A robot's camera head turns on a micro servo mounted shaft down. The servo's plastic horn stays still; this part fixes it to the deck.

Datum: the pan axis at the deck's top; z up.
- Deck: 2.8 mm holes at x = ±13, y = −17.5 and 11.5, and a 6 mm hole on the axis.
- Horn: a cross with its underside at z = 3.5. The long arms reach 16.3 mm along ±x, under 5 mm wide beyond radius 10. The short arms reach 9.1 mm along ±y and take 1.6 mm tapping screws at y = ±6.5, from below.
- The horn's centre screw has a 4 mm head that hangs 1.6 mm below it.
- The servo's case turns above z = 12.3, its boss (within 8.7 mm of the axis) above z = 8.3, the head's frame above z = 14.
- Torque: 0.16 N m at stall. Loose leads hang nearby.
- Yearly need: 3,000.

The horn's height sets the plate at 3.5 mm. I mould it in ABS with a straight pull, since every feature points up or down.

The plate measures 33 × 36 mm, which puts material round all four deck holes. Two M2.5 screws on a diagonal, 39 mm apart, are enough: 0.16 N m puts about 4 N on each. Seats 1.2 mm deep sink their heads partly.

The horn's screws enter from below, in seats 1.5 mm deep, so they lie flush against the deck. A 4.6 mm hole clears the centre screw's head and meets the hole in the deck, so the head can be taken off from beneath.

A collar, 23 mm across and 1.6 mm thick at its root, shields the horn's hub from slack leads. It stops at z = 11.3, 1 mm under the turning case. Two slots, 5.4 mm wide at the bottom, let the long arms through.

The model, in CadQuery:

```python
"""Pan base."""

import cadquery as cq

M25_CLEAR = 2.8
CROSS_SCREW = 6.5
PLATE_L, PLATE_W, PLATE_H, PLATE_Y, PLATE_SINK, HORN_SEAT = 33, 36, 3.5, -3, 1.2, 1.5
PLATE_HOLES = [(sx * 13, PLATE_Y + sy * 14.5) for sx, sy in ((-1, -1), (1, 1), (1, -1), (-1, 1))]
COLLAR_D, COLLAR_WALL, COLLAR_TOP = 23, 1.6, 11.3

r = COLLAR_D / 2

plate = (
    cq.Workplane("XY", origin=(0, PLATE_Y, 0))
    .placeSketch(cq.Sketch().rect(PLATE_L, PLATE_W).vertices().fillet(2))
    .extrude(PLATE_H, taper=1)
    .faces(">Z")
    .workplane(origin=(0, 0, 0))
    .pushPoints(PLATE_HOLES)
    .cboreHole(M25_CLEAR, 5.1, PLATE_SINK)
    .faces("<Z")
    .workplane(origin=(0, 0, 0))
    .hole(4.6)
    .faces("<Z")
    .workplane(origin=(0, 0, 0))
    .pushPoints([(0, CROSS_SCREW), (0, -CROSS_SCREW)])
    .cboreHole(1.8, 3.5, HORN_SEAT)
)

collar = (
    cq.Workplane("XZ")
    .polyline([(r, PLATE_H), (r - 0.12, COLLAR_TOP), (r - COLLAR_WALL + 0.12, COLLAR_TOP), (r - COLLAR_WALL, PLATE_H)])
    .close()
    .revolve(360, (0, 0), (0, 1))
)

# the horn's long arms pass here
arm_slot = (
    cq.Workplane("YZ")
    .polyline([(-2.7, PLATE_H), (2.7, PLATE_H), (3, COLLAR_TOP), (-3, COLLAR_TOP)])
    .close()
    .extrude(r + 1, both=True)
)

result = plate.union(collar.cut(arm_slot))
```
